- A bumper for two exposed places on a painted aluminium robot arm. It takes stray knocks from a load or a crane hook and is changed when it looks bad.
- It doesn't stop the arm; that happens inside the joints.
- Each place is a machined flat, at least 75 × 75 mm, with two M6 threads 44 mm apart, at least 12 mm deep.
- Nothing hard may stand out of its face.
- Grease, spatter, 0 to 40 °C.
- 240 a year.

Knocks call for something softer than the casting behind it that grease doesn't attack. Acetal does that and mills cleanly from plate. Rubber would tear at the screws. Spatter will mark acetal, but two screws change it.

The pad is 74 × 64 × 10 mm, so it covers most of the flat and doesn't overhang it. The R8 corners leave no sharp tip to chip. Two M6 countersunk screws, 44 mm apart, finish flush with the face. The countersink takes less than 4 mm of the 10 mm thickness, so more than 6 mm of acetal stays under each head.

The model, in CadQuery:

```python
"""Stop pad."""

import cadquery as cq

CLEAR = {3: 3.4, 4: 4.5, 5: 5.5, 6: 6.6, 8: 9, 10: 11, 12: 13.5, 16: 17.5, 20: 22}
SUNK_HEAD = 2.24  # ISO 10642, times the thread

PAD_SCREWS = [(-22, 0), (22, 0)]
PAD_T = 10  # the pads take knocks at the link's tip and under the shoulder; the hard stops lie inside the joints

result = (
    cq.Workplane("XY")
    .box(74, 64, PAD_T, centered=(True, True, False))
    .edges("|Z")
    .fillet(8)
    .faces(">Z")
    .workplane(origin=(0, 0, PAD_T))
    .pushPoints(PAD_SCREWS)
    .cskHole(CLEAR[6], SUNK_HEAD * 6, 90)
)
```
